On a welding robot's elbow, a reducer sits in a round boss, and the ring-shaped gap between them lets spatter fall on the reducer's screws. This part closes that gap. With the boss's face as datum, its bore is 146 mm across and its outside 167; the reducer's nose, 124 mm across, is fixed to the boss and stands 2 mm out of the face. Three M3 threads lie in the face on a 156 mm circle, the first pointing forward along the forearm. A zero mark, 3 mm wide, is cut across the boss's rim from 79.5 mm radius outward, 47° below forward, and a gauge blade must still enter it. Outside the reducer's nose, the neighbouring arm passes 7 mm in front of the face. There is no load beyond handling; 400 are needed a year.

Only 7 mm separates boss and arm here, and screw heads have to fit in there too. That calls for a thin flat ring: 2 mm DC01 sheet, laser cut and painted. An M3 button head adds 1.65 mm, so the stack stands 3.65 mm high and clears the arm.

The outside is 167 mm, level with the boss. The hole is 126 mm, which leaves 1 mm all round the reducer's nose, and at 2 mm thick the ring ends flush with it.

Three 3.4 mm holes on the 156 mm circle take the screws. At 47° below forward, a slot 4 mm wide runs in from the edge to 79 mm radius. It is wider than the zero mark by 0.5 mm on each side, so the gauge blade is guided by the machined notch and not by this ring.

The part in CadQuery (millimetres):

```python
"""J3 ring."""

import math
import cadquery as cq

CLEARANCE = {3: 3.4, 4: 4.5, 5: 5.5, 6: 6.6, 8: 9, 10: 11, 12: 13.5}
NOTCH = 3                                # width and depth of the zero marks: a gauge blade enters both of a pair only at zero

RV20_PILOT = 124
J3_MARK_ANGLE = -47
BOSS_R, RING_T = 84, 2
RING_TAPS_PCD = 156
BOSS_MARK = (81, 87)                     # radii of the mark's ends

mark_r = sum(BOSS_MARK) / 2
mark_length = BOSS_MARK[1] - BOSS_MARK[0]
mark_angle = math.radians(J3_MARK_ANGLE)

result = (
    cq.Workplane("XY")
    .circle(BOSS_R - 0.5)
    .circle(RV20_PILOT / 2 + 1)
    .extrude(RING_T)
    .faces(">Z")
    .workplane(origin=(0, 0, 0))
    .polarArray(RING_TAPS_PCD / 2, 0, 360, 3)
    .hole(CLEARANCE[3])
    .moveTo(mark_r * math.cos(mark_angle), mark_r * math.sin(mark_angle))
    .slot2D(mark_length + NOTCH + 1, NOTCH + 1, J3_MARK_ANGLE)
    .cutThruAll()
)
```
